The free end of a conveyor roller needs a bearing housing. Zero is the end face of the roller's tube, which is 60 mm outside and bored to 54.5 mm for at least 18 mm inward.

A 6204 bearing (47 mm outside, 14 mm wide) sits on a fixed axle, from 4 to 18 mm outside the tube. Inboard of it the axle is 25 mm thick. A rail's face stands 24 mm outside the tube. The outer ring turns with the roller, at 60 rpm, under as much as 1.4 kN. Torque enters at the roller's other end. Pallets roll on the tube and should not touch this part. Oil drips on it. Sixteen rollers a vehicle, 640 a year.

Pressing a housing into a tube squeezes it, and a bearing inside the squeezed length would lose its play. So the two fits lie one behind the other. A 16 mm spigot goes into the tube, and the bearing sits in a collar outside it, with 4 mm between.

The spigot is 54.57 mm, a press of 0.07 mm on the bore. It has no torque to pass on, so that is enough. Its chamfer leads it in.

The bearing's seat is 46.98 mm, a light interference, because the outer ring turns against the load and would creep in a loose seat. A 42 mm bore leaves a shoulder behind the ring and clears the 25 mm axle.

The collar is 59 mm across, 0.5 mm below the tube's surface, so pallets miss it. It ends 6 mm short of the rail.

At 640 a year this is bar work: free-cutting steel, turned and parted off, then gripped on the spigot to bore the seat true to it.

The part in CadQuery (millimetres):

```python
"""Roller cap."""

import cadquery as cq

PRESS = 0.07
ROLLER_D = 60
INNER_X = 22
OUTER_X = 698
AXLE_L = OUTER_X - INNER_X
BEARING_D, BEARING_W, SPACER_L = 47, 14, 6  # 6204
BEARING_SEAT = BEARING_D - 0.02  # N7, for a turning outer ring
TUBE_BORE = 54.5
HEAD_BORE = 42
ROLLER_CAP_L = 34
ROLLER_CAP_LIP = 18


def turned(*points):
    """A round piece, from the (diameter, z) points of half its section."""
    return (
        cq.Workplane("XZ")
        .polyline([(d / 2, z) for d, z in points])
        .close()
        .revolve(360, (0, 0, 0), (0, 1, 0))
    )


TUBE_Z1 = AXLE_L - SPACER_L - ROLLER_CAP_LIP


def make_roller_cap():
    """The bearing sits in its collar, clear of the spigot that the tube squeezes.

    z = 0 is the face of the rail at the roller's other end; the tube's end face, the brief's zero, is at z = 652 (TUBE_Z1), and +z points out of the tube.
    """
    z1, seat = AXLE_L - SPACER_L, TUBE_BORE + PRESS
    z0 = z1 - ROLLER_CAP_L
    return turned(
        (HEAD_BORE, z0),
        (seat - 1, z0),
        (seat, z0 + 1.5),
        (seat, TUBE_Z1),
        (ROLLER_D - 1, TUBE_Z1),
        (ROLLER_D - 1, z1 - 0.5),
        (ROLLER_D - 2, z1),
        (BEARING_D + 1, z1),
        (BEARING_SEAT, z1 - 0.5),
        (BEARING_SEAT, z1 - BEARING_W),
        (HEAD_BORE, z1 - BEARING_W),
    )


result = make_roller_cap()
```
